Inside a robot's hollow forearm, a 16 mm cable bundle runs along the centre line and is twisted as the forearm turns. Where it enters the wrist it needs a firm hold, so that the twist stays in the long free stretch behind.

- Mounting face: the flat floor of a round recess in the aluminium wrist housing, square to the centre line. Metal runs from 48 to 80 mm off the centre.
- The forearm's end, with a 142 mm bore, then closes over that floor. Everything must fit inside the bore.
- The bundle's clip holds it 10.8 mm off its carrying face. The clip's M6 screw sits 17 mm beside the bundle, and its tab ends 7 mm further out.
- Clip position: 35 to 45 mm from the floor, toward the forearm.
- Pull on the bundle: 150 N.
- Quantity: 400 a year.

Room decides this one. The foot must reach metal more than 48 mm off the centre and still end inside a bore of 71 mm radius. With the leg's face 10.8 mm from the centre, a 55 mm foot, 50 mm wide with 4 mm corners, reaches 69.3 mm. The forearm slides over it with 1.7 mm to spare.

Two M6 screws stand 46 mm behind the leg's face, 58 mm from the centre and well into the metal. The 50 mm width also takes the clip's tab, which ends 24 mm from the bundle. The clip's hole is 38 mm up a 52 mm leg.

150 N along the bundle bends the foot at its screws with 8.5 N m. On 36.8 mm of 3.04 mm sheet that is 150 MPa, less than half of S355's yield, so thin sheet will do. It is laser-cut, bent once and painted.

The model, in build123d:

```python
"""Wrist bracket."""

import math
from collections import namedtuple
from typing import NamedTuple
from build123d import *

STOCK = 4  # on cast faces that are machined
THIN, THICK = 3.04, 4.76  # sheet
Thread = namedtuple("Thread", "pitch core clear head key sink")
METRIC = {3: Thread(0.5, 2.5, 3.4, 5.5, 2.5, 6.5), 4: Thread(0.7, 3.3, 4.5, 7, 3, 8), 5: Thread(0.8, 4.2, 5.5, 8.5, 4, 10), 6: Thread(1, 5, 6.6, 10, 5, 11),
          8: Thread(1.25, 6.8, 9, 13, 6, 15), 10: Thread(1.5, 8.5, 11, 16, 8, 18), 12: Thread(1.75, 10.2, 13.5, 18, 10, 20),
          16: Thread(2, 14, 17.5, 24, 14, 26), 24: Thread(3, 21, 25, 36, 36, 48)}
WRIST_BUNDLE = 16
CLIP_GRIP = 2.2


def top(z, x=0, y=0):
    return Plane((x, y, z), x_dir=(1, 0, 0), z_dir=(0, 0, 1))


def front(x, y=0, z=0):
    return Plane((x, y, z), x_dir=(0, 1, 0), z_dir=(1, 0, 0))


def turned(profile, plane=Plane.XY):
    """A body of revolution about the plane's normal, from corners (r, z) or (r, z, fillet)."""
    with BuildPart() as round_body:
        with BuildSketch(Plane.XZ) as half:
            with BuildLine():
                Polyline([p[:2] for p in profile], close=True)
            make_face()
            for r, z, radius in (p for p in profile if len(p) == 3):
                fillet(half.vertices().sort_by_distance((r, z, 0))[0], radius)
        revolve(axis=Axis.Z)
    return plane.location * round_body.part


class Holes(NamedTuple):
    """Drilled holes of full diameter down to depth; kind is drill, ream, tap or flat."""
    on: Plane
    at: list
    d: float
    depth: float
    kind: str = "drill"
    thread: tuple = ()  # size, pitch, depth

    def cutters(self):
        r = self.d / 2
        wall = [(r, -self.thread[2]), (self.thread[0] / 2, -self.thread[2]), (self.thread[0] / 2, 0.2)] if self.thread else [(r, 0.2)]
        hole = turned([(0, -self.depth - (0 if self.kind == "flat" else 0.6 * r)), (r, -self.depth), *wall, (0, 0.2)])
        return [self.on.location * Pos(*p) * hole for p in self.at]


def tapped(on, at, m, engaged, pitch=0):
    core = m - pitch if pitch else METRIC[m].core
    pitch = pitch or METRIC[m].pitch
    depth = math.ceil(engaged + 2 * pitch)
    return Holes(on, at, core, math.ceil(depth + 2 * pitch), "tap", (m, pitch, depth))


def spotfaced(on, at, d, above=STOCK + 2):
    return Holes(on.offset(above), at, d, above, "flat")


class Bolts(NamedTuple):
    """A screwed joint on the face of its tapped piece; the heads bear grip above that face."""
    on: Plane
    at: list
    m: int
    length: float
    grip: float

    def tapped(self):
        return tapped(self.on, self.at, self.m, self.length - self.grip)

    def clear(self, face=Plane.XY):
        """The holes in the clamped piece, in which the joint lies on face."""
        return Holes(face.offset(self.grip), self.at, METRIC[self.m].clear, self.grip + 1)

    def sunk(self, above, face=Plane.XY):
        return spotfaced(face.offset(self.grip), self.at, METRIC[self.m].sink, above)


class Clip(NamedTuple):
    """A P-clip on a face; its bundle runs along the plane's y."""
    on: Plane
    d: float
    length: float = 12
    sheet: float = 0  # on sheet of this thickness, its screw goes through into a lock nut

    @property
    def bolt(self):
        return Bolts(self.on, [(clip_reach(self.d), 0)], 6, self.length, CLIP_GRIP)

    def hole(self, face=Plane.XY):
        """Its screw's hole in a sheet that lies on face."""
        return [tuple(face.to_local_coords(self.on.from_local_coords(self.bolt.at[0])))[:2]], METRIC[6].clear

    def features(self, above=STOCK + 2):
        return [spotfaced(self.on, [(self.d / 4 + 2, 0)], 50, above), self.bolt.tapped()]


def clip_reach(d):
    return d / 2 + 9


class Angle(NamedTuple):
    """A bracket with one bend: its foot lies on z = 0 toward -x, and its leg's outer face stands on x = 0."""
    foot: float
    leg: float
    width: float
    foot_holes: list
    screw: int
    leg_holes: list  # (y, z)
    leg_screw: int = 6
    t: float = THICK
    radius: float = 6

    def bolts(self, on, length):
        return Bolts(on, self.foot_holes, self.screw, length, self.t)

    def clip(self, on, d, turn=0):
        """The clip on the leg's first hole; its bundle runs up the leg unless it is turned."""
        return Clip(Plane(on.location * front(0, *self.leg_holes[0]).location * Rot(0, 0, turn) * Pos(-clip_reach(d), 0)), d, 16, self.t)


WRIST_BRACKET = Angle(55, 52, 50, [(-46, -12), (-46, 12)], 6, [(clip_reach(WRIST_BUNDLE), 38)], t=THIN, radius=4)


def on(frame, plane):
    return frame * plane.location


a = WRIST_BRACKET

with BuildPart() as bracket:
    with BuildSketch(Plane.XZ) as side:
        Polygon((-a.foot, 0), (0, 0), (0, a.leg), (-a.t, a.leg), (-a.t, a.t), (-a.foot, a.t), align=None)
        fillet(side.vertices().sort_by_distance((-a.t, a.t, 0))[0], a.radius)
        fillet(side.vertices().sort_by_distance((0, 0, 0))[0], a.radius + a.t)
    extrude(amount=a.width / 2, both=True)
    fillet(bracket.edges().filter_by(Axis.Z).group_by(Axis.X)[0] + bracket.edges().filter_by(Axis.X).group_by(Axis.Z)[-1], a.radius)
    with Locations(top(a.t)), Locations(a.foot_holes):
        Hole(METRIC[a.screw].clear / 2, a.t + 1)
    with Locations(front(0)), Locations(a.leg_holes):
        Hole(METRIC[a.leg_screw].clear / 2, a.t + 1)

result = bracket.part
```
